- Gathers seed that falls through a drone's hopper floor into one stream, no wider than 70 mm.
- Datum: the centre of the floor's underside, z up.
- Floor: a hexagon, 128 mm over corners. It has two opposite quarter-ring windows, from radius 12 to 42.5 mm, with edges 2 mm off the axes. A 12 mm bearing hole in the middle sheds dust.
- Four M3 inserts in the floor, on a 21 mm radius at 110°, 160°, 290° and 340°.
- Seeds are up to 25 × 12 mm and mustn't jam. A gate on top of the floor drops about ten at a stroke.
- The ground is at z −65 when the drone stands.
- Load: its own weight and falling seed.
- It must come off for cleaning. Ten a year.

With almost no load, the spout is a thin shell, printed in PETG, which takes the knocks of falling seed. It prints upside down on its flat deck. The walls then lean inward by only 27° and need no support.

- The 3 mm deck repeats the floor's two windows and its 12 mm hole, so neither seed nor dust finds a ledge.
- Six walls, 1.6 mm thick, taper from 128 to 62 mm over corners.
- The mouth is 51 mm across flats, twice the longest seed. A full spout would bridge at that width, so it relies on the gate's small doses, which fall loose. Its lip is blunted.
- At 57 mm high it ends 8 mm above the ground. That guides the stream well but asks for flat landing places.
- Four screws go up through the deck at 21 mm radius, where a straight driver reaches them through the mouth.

The hexagon is turned 13° against the floor's; the windows and screw holes are not.

CAD program (CadQuery, mm):

```python
"""Spout."""

import math
import cadquery as cq


def sin(angle):
    return math.sin(math.radians(angle))


def cos(angle):
    return math.cos(math.radians(angle))


def polar(radius, angle):
    return radius * cos(angle), radius * sin(angle)


M3_CLEAR = 3.4
NECK_R = 64
EDGE_BREAK = 0.3  # blunts the lip of the mouth
SPOUT_R, SPOUT_H, SPOUT_WALL, SPOUT_DECK, SPOUT_TURN = 31, 57, 1.6, 3, 13
SPOUT_SCREWS = [polar(21, a) for a in (110, 160, 290, 340)]  # a driver reaches them through the mouth
WINDOW_R0 = 12
WINDOW_R1 = 42.5
WINDOW_EDGE = 2
JOURNAL_D = 12


def gate_windows(depth):
    middle = WINDOW_EDGE + WINDOW_R1 / 2
    ring = cq.Workplane("XY").circle(WINDOW_R1).circle(WINDOW_R0).extrude(-depth)
    return (
        cq.Workplane("XY")
        .pushPoints([(middle, middle), (-middle, -middle)])
        .rect(WINDOW_R1, WINDOW_R1)
        .extrude(-depth)
        .intersect(ring)
        .edges("|Z")
        .fillet(2)
    )


taper = (NECK_R - SPOUT_R) / SPOUT_H
wall = SPOUT_WALL * math.hypot(1, taper * cos(30)) / cos(30)

mouth = cq.Workplane("XY", origin=(0, 0, -SPOUT_H)).transformed(rotate=(0, 0, 30 + SPOUT_TURN))
body = (
    mouth.polygon(6, 2 * SPOUT_R)
    .workplane(offset=SPOUT_H)
    .polygon(6, 2 * NECK_R)
    .loft(ruled=True, combine=False)
)
cavity = (
    cq.Workplane(mouth.plane)
    .polygon(6, 2 * (SPOUT_R - wall))
    .workplane(offset=SPOUT_H - SPOUT_DECK)
    .polygon(6, 2 * (NECK_R - taper * SPOUT_DECK - wall))
    .loft(ruled=True, combine=False)
)
lip = (  # a blunt lip
    cq.Workplane(mouth.plane)
    .polygon(6, 2 * (SPOUT_R - wall + 2 * EDGE_BREAK))
    .extrude(5)
)
holes = (
    cq.Workplane("XY")
    .circle(JOURNAL_D / 2)  # lets dust fall out of the gate's journal
    .pushPoints(SPOUT_SCREWS)
    .circle(M3_CLEAR / 2)
    .extrude(-SPOUT_DECK)
)

result = body.cut(cavity).cut(lip).cut(gate_windows(SPOUT_DECK)).cut(holes)
```
